In a pipe turning machine, the driven wheel sits in a carrier that slides along a beam, with a gear case behind the wheel. This plate stands between wheel and gears. Heights are from the wheel's axis, depths back from its mid-plane.

- It ties two side plates, 144 mm apart inside, that are stepped to take it at 45 mm depth.
- Its rear face holds a 12 mm bar that rests on the beam's rail, underside 53 mm below the axis.
- A 16 mm locating pin passes 92 mm below the axis, 45 mm inboard, and puts 2.6 kN on this plate.
- A 45 mm shaft runs through, on bearings held elsewhere. It goes in from behind with a key that sweeps 47.5 mm.
- The wheel's hub ends at 40 mm depth; the beam's plate starts at 53 mm. Slide liners 1 mm thick go between.
- The gear guard starts at 52 mm depth. Its roof is 64 mm high and 58 mm wide, sloping to 4 mm high at 82 mm each side.
- Pipe may touch only the 152 mm tread.
- 300 a year.

This plate ties the carrier together, takes the locating pin and covers the front of the gear case. It carries no bearing, so 6 mm S355 is enough: the pin presses on its hole with 2,600 N / (16 x 6 mm) = 27 MPa. Laser cutting gives the outline and both holes at once.

It is 144 mm wide, to fit between the side plates. With its front face at 45 mm depth, its rear face is at 51 mm. That leaves 5 mm to the wheel's hub and 2 mm to the beam, of which the liner fills one.

The shaft hole is 56 mm, which leaves 5.5 mm round the shaft and about 4 mm round the key as it passes.

The top follows the guard's roof, with a 1 mm slit between them. The front isn't fully closed: the plate ends 72 mm out, and over each side plate, which is 8 mm thick and ends 2 mm above the axis, a gap up to 10 mm high stays open under the roof. It is too small for a finger, but grinding dust can get in there, and more of it through the 5.5 mm ring round the shaft. So the case's floor unscrews for cleaning. The plate's upper corners, 28 mm out and 64 mm up, lie 70 mm from the axis. That is 6 mm inside the tread. The corners below them, 72 mm out and 13 mm up, lie 73 mm from the axis, which is 3 mm inside it. So a pipe can't touch any of the four.

The part in OpenSCAD (millimetres):

```openscad
// Drive rear cheek, seen from the wheel: y is up from the wheel's axis, and inboard is -x.
// z = 0 is the plate's mid-thickness, 48 mm behind the wheel's mid-plane; +z points to the wheel.

$fn = 96;

PLATE = 6;
HOLE_D = 17;
HOLE_Z = 533;
AXLE_Z = 625;
PIN_OFFSET = 45;
CARRIER_L = 160;
CARRIER_LOW = -117;
PIN_Z = HOLE_Z - AXLE_Z;
CASE_T = 8;
CASE_X = CARRIER_L / 2 - CASE_T;
CASE_TOP = 64;
CASE_FLAT = 29;
CASE_EAVE = 4;
SHAFT_HOLE = 56;

half_outline = [
    [CASE_X, CARRIER_LOW],
    [CASE_X, CASE_EAVE + 1 + CASE_T],
    [CASE_FLAT - 1, CASE_TOP]
];

// An outline from its right half.
function mirrored(half) = concat(
    half,
    [for (i = [len(half) - 1 : -1 : 0]) [-half[i][0], half[i][1]]]
);

module cheek() {
    linear_extrude(height = PLATE, center = true)
        difference() {
            polygon(mirrored(half_outline));
            circle(d = SHAFT_HOLE);
            translate([-PIN_OFFSET, PIN_Z])
                circle(d = HOLE_D);
        }
}

cheek();
```
